- Job: close the open underside of a drone's hollow arm and keep its wires, light window and hinge plunger in.
- Datum: hinge axis; u along the arm, v sideways, z up from the arm's underside at the motor cup. Only the leg reaches lower, to z -29.8.
- The opening's walls lie at v -4.8 and 3.8 at u 5, at -5 and 0.7 at u 13, and at -7 and 0 beyond u 17. The arm's lower edge is at z 2.3 up to u 14, slopes to z 0 at u 19.8 and stays there.
- The opening ends in a round cup, 17.4 mm inside, centred at (75, -3.5). A leg's root fills it beyond u 80.7, from v -7.6 to 0.5.
- A hinge flange turns within 4.5 mm of the axis; the arm closes itself up to u 3.2.
- The plunger slides with its underside at z 3.45.
- Light window at u 41: 8.4 long, reaching in to v -4.1. Its ledge, 10.4 long, has its underside at z 1.15.
- Arm bosses for 1.4 mm screws (head 2.7 x 1.16) at (23.5, -4.2) and (57, -4.2), faces at z 2.26.
- 100,000 a year.

A flat lid would do if the arm's edge were straight. Here the cover follows the slope, 1.1 mm thick throughout, with 0.1 mm of play to the walls. It is moulded in ABS in a two-plate tool.

Near the hinge its upper face lies at z 3.4, so it forms the plunger's floor with 0.05 mm to spare. It starts at u 3.4 and is cut back round the hinge flange.

The light's notch leaves a strip only 3.9 mm wide. A rib, 1.9 mm wide and 1 mm high, runs past it from screw to screw to make up the stiffness. The notch is 8.6 mm long and the window's ledge 10.4, so the cover's edges trap the ledge by 0.9 mm at each end.

At each screw a boss rises to meet the arm's. The head sits in a 3 mm counterbore on 1 mm of plastic, 0.1 mm below the surface. A flat on the round end leaves 0.5 mm for the gate's stub.

The model, in CadQuery:

```python
"""Front cover left."""

import math
import cadquery as cq

WALL, DRAFT, PLAY = 1.1, 1, 0.1
GATE_ROOM = 0.5
HIGH, CLEAR, SUNK = 1.16, 1.6, 3
SEAT = 1
LENGTH, ROOT, STEP, RAMP, LIGHT = 75, 2.3, 13.8, (14, 19.8), 41
ROOT_R = 5.75
BEAM_V, BEAM_HALF, NECK_V, NECK = -3.5, 4.6, -6.1, [(3, ROOT_R), (13, 1.9), (16, 1.1)]
CUP_D = 19.6
COVER, COVER_SCREWS, COVER_V, COVER_RIB = WALL, (23.5, 57), -4.2, 1
LIGHT_LONG = 8.4
LIGHT_UNDER = 4
LEG_TOP = (5.7, 9.1, -4.1, 4)
HINGE_HUB = 8.1
HUB_END = 3.2


def slope(degrees):
    return math.tan(math.radians(degrees))


def grown(corners, by):
    """The counterclockwise outline moved outward."""
    n = len(corners)
    points = [cq.Vector(x, y) for x, y in corners]
    out = []
    for k in range(n):
        a, b = (points[k] - points[k - 1]).normalized(), (points[(k + 1) % n] - points[k]).normalized()
        moved = points[k] + (a - b) * (by / a.cross(b).z)
        out.append((moved.x, moved.y))
    return out


def block(x0, x1, y0, y1, z0, z1, draft=0):
    """A rectangle extruded from z0 to z1, drawing in by its draft."""
    base = cq.Workplane("XY", origin=((x0 + x1) / 2, (y0 + y1) / 2, z0)).rect(x1 - x0, y1 - y0)
    return base.extrude(z1 - z0, taper=draft) if draft else base.extrude(z1 - z0)


def pegs(places, d, z0, z1, draft=DRAFT):
    """Round bosses or holes, d across at z0, drawing in toward z1."""
    base = cq.Workplane("XY", origin=(0, 0, z0)).pushPoints(places).circle(d / 2)
    return base.extrude(z1 - z0, taper=draft) if draft else base.extrude(z1 - z0)


def arm_plan():
    outer, inner, end = BEAM_V - BEAM_HALF, BEAM_V + BEAM_HALF, LENGTH - 4
    return [(-ROOT_R, -ROOT_R), (STEP, NECK_V), (STEP + 2, outer), (end, outer), (end, inner),
            (NECK[2][0], inner), NECK[1], NECK[0], (-ROOT_R, ROOT_R)]


def underside(lift=0):
    """The arm's lower edge seen from the side, from root to cup."""
    u0, u1 = RAMP
    shift = lift * math.tan(math.atan2(ROOT, u1 - u0) / 2)
    return [(-40, ROOT + lift), (u0 + shift, ROOT + lift), (u1 + shift, lift), (LENGTH + 40, lift)]


def arm_cover():
    """Closes an arm from below, from the hub to the motor cup."""
    outer, half, flat = BEAM_V - BEAM_HALF, LIGHT_LONG / 2 + PLAY, CUP_D / 2 - WALL - PLAY - GATE_ROOM
    high = ROOT + COVER + 1
    cover = (
        cq.Workplane("XY")
        .polyline(grown(arm_plan(), -WALL - PLAY)).close()
        .workplane(offset=high)
        .polyline(grown(arm_plan(), -WALL - PLAY - high * slope(DRAFT))).close()
        .loft(ruled=True)
    )
    cover = cover.union(pegs([(LENGTH, BEAM_V)], CUP_D - 2 * (WALL + PLAY), 0, COVER))
    side = cq.Workplane("XZ").polyline(underside() + underside(COVER)[::-1]).close().extrude(60, both=True)
    cover = cover.intersect(side)
    cover = cover.cut(block(-ROOT_R - 1, HUB_END + 0.2, -ROOT_R - 1, ROOT_R + 1, 0, ROOT + COVER))
    cover = cover.cut(block(LENGTH - CUP_D / 2, LENGTH + CUP_D / 2, BEAM_V - CUP_D, BEAM_V - flat, 0, COVER))  # a flat for the gate

    # runs past the light's notch
    cover = cover.union(block(*COVER_SCREWS, COVER_V + 0.3, COVER_V + 2.2, COVER / 2, COVER + COVER_RIB, draft=DRAFT / 2))
    screws = [(u, COVER_V) for u in COVER_SCREWS]
    z_boss = HIGH + PLAY + SEAT
    cover = (
        cover.union(pegs(screws, SUNK + 2.2, 0.5, z_boss))
        .cut(pegs(screws, SUNK, 0, z_boss - SEAT, draft=0))
        .cut(pegs(screws, CLEAR, 0, z_boss, draft=0))
    )

    cover = cover.cut(pegs([(0, 0)], HINGE_HUB + 1.5, 0, ROOT + COVER, draft=0))  # clears the hinge pin's flange
    cover = cover.cut(block(LIGHT - half, LIGHT + half, outer, outer + LIGHT_UNDER + PLAY, 0, ROOT))

    u0, u1, v0, v1 = LEG_TOP[0] - 0.15, CUP_D + 0.15, LEG_TOP[2] - 0.15, LEG_TOP[3] + 0.15
    leg = block(LENGTH + u0, LENGTH + u1, BEAM_V + v0, BEAM_V + v1, 0, COVER).edges("|Z").fillet(0.8 + 0.15)
    return cover.cut(leg)


result = arm_cover()
```
